- Drives the tilt of a robot's screen, and must hold it still with the motor off.
- Mates with a bronze wheel of module 1 and 50 teeth, 10 wide, throated for a right-handed worm of one start and 14 pitch diameter. Centre distance: 32.06.
- Datum: the middle of the mesh, along the worm. Two 698 bearings (8 x 19 x 6) have their inner faces at ±21, where the housing stops their outer rings from moving inward, but not outward. The part goes in through 16.5 bores beside them. Outside each bearing, from 27 to 28, a shim ring of 8 x 11 x 1 bears on its inner ring alone.
- At one end a coupling with an 8 bore starts at 28; its M4 set screw is at 32.5.
- Motor: 0.45 N m, 300 rpm.
- A clutch limits the wheel to 12 N m, so the thrust reaches 12 / 0.025 = 480 N either way.
- Greased, inside a housing. 15 needed yearly.

Holding without a brake decides the thread. One start on a 14 pitch diameter gives a lead angle of 4.1 degrees, which friction above about 0.07 holds.

It is turned from C45 in one piece with its shaft. The thread is cut in the same chucking as a bearing seat, so they run true. The flanks are induction hardened and polished, because they slide on bronze under load; the seats are ground to 8.

The thread is 24 long and 16 over its tips, so it passes the 16.5 bores. Shoulders of 11 at ±21 locate the bearings' inner rings. The housing holds each bearing only against moving inward, so thrust must pull on the far one: through a nut on the nose's M8 thread one way, and through the coupling the other way. The coupling's screw sits in a flat 4.5 wide and 1 deep, so thrust can't draw it off.

The model, in build123d:

```python
"""Worm. One start, right-handed, with hardened flanks; M8 at its nose"""

import math
from build123d import *

BEARINGS = {"698": (8, 19, 6), "6801": (12, 21, 5), "6900": (10, 22, 6), "6901": (12, 24, 6), "6808": (40, 52, 7)}
LEAD = 0.5  # lead-in chamfers
GEAR_M = 1
WORM_D = 14
WORM_L = 24
LEAD_ANGLE = math.degrees(math.asin(GEAR_M / WORM_D))
WORM_LUG = (19, 27)
WORM_SEAT = 21
WORM_FLAT = (WORM_LUG[1] + 5.3, 4.5)  # middle and width
X = Vector(1, 0, 0)
Z = Vector(0, 0, 1)
CUT = Mode.SUBTRACT


def on(origin, z=Z, x=None):
    """The plane through origin that faces z."""
    return Plane(origin=origin, z_dir=z, x_dir=x if x is not None else (X if abs(Vector(z).X) < 1e-6 else Z.cross(Vector(z))))


def outline(points, plane=Plane.XY):
    """A face. A point with a third number is reached on an arc of that radius, which turns left if positive."""
    edges = []
    for a, b in zip(points[-1:] + points[:-1], points):
        p, q = Vector(*a[:2]), Vector(*b[:2])
        if (q - p).length < 1e-6:
            continue
        if len(b) > 2 and b[2]:
            rise = abs(b[2]) - math.sqrt(max(b[2] ** 2 - (q - p).length ** 2 / 4, 0))
            edges.append(Edge.make_three_point_arc(p, (p + q) / 2 + (q - p).normalized().cross(Z) * math.copysign(rise, b[2]), q))
        else:
            edges.append(Edge.make_line(p, q))
    face = Face(Wire(edges))
    return (face if face.normal_at().Z > 0 else -face).moved(plane.location)


def turned(profile, plane=Plane.XY, mode=Mode.ADD):
    """Revolves a profile of (r, z) about the plane's normal."""
    revolve(outline(profile, on(plane.origin, -plane.y_dir, plane.x_dir)), Axis(plane.origin, plane.z_dir), mode=mode)


def worm_profile():
    r, tip, half, far = BEARINGS["698"][0] / 2, WORM_D / 2 + GEAR_M, WORM_L / 2, WORM_LUG[1]
    return [(0, -far - 12), (r - 0.8, -far - 12), (r, -far - 11.2), (r, -WORM_SEAT), (5.5, -WORM_SEAT), (5.5, -half), (tip, -half), (tip, half), (5.5, half),
            (5.5, WORM_SEAT), (r, WORM_SEAT), (r, far + 12 - LEAD), (r - LEAD, far + 12), (0, far + 12)]


WORM_LEAD = math.pi * GEAR_M / math.cos(math.radians(LEAD_ANGLE))
WORM_ROOT = WORM_D / 2 - 1.25 * GEAR_M
WORM_GAP = WORM_LEAD / 2 - 2.5 * GEAR_M * math.tan(math.radians(20))  # at the root

flank = 2.5 * GEAR_M * math.tan(math.radians(20))
section = [(WORM_ROOT, -WORM_GAP / 2), (WORM_ROOT + 2.5 * GEAR_M, -WORM_GAP / 2 - flank), (WORM_ROOT + 2.5 * GEAR_M, WORM_GAP / 2 + flank), (WORM_ROOT, WORM_GAP / 2)]
groove = Solid.sweep(outline(section, Plane.XZ), Wire([Edge.make_helix(WORM_LEAD, WORM_LEAD, WORM_ROOT)]), is_frenet=True)
with BuildPart() as part:
    turned(worm_profile())
    for k in range(-5, 5):
        add(groove.moved(Pos(0, 0, k * WORM_LEAD) * Rot(0, 0, -90)), mode=CUT)
    with Locations((-3, 0, WORM_FLAT[0])):
        Box(2, 10, WORM_FLAT[1], align=(Align.MAX, Align.CENTER, Align.CENTER), mode=CUT)  # the coupling's screw sits in it, against the worm's thrust

result = part.part
```
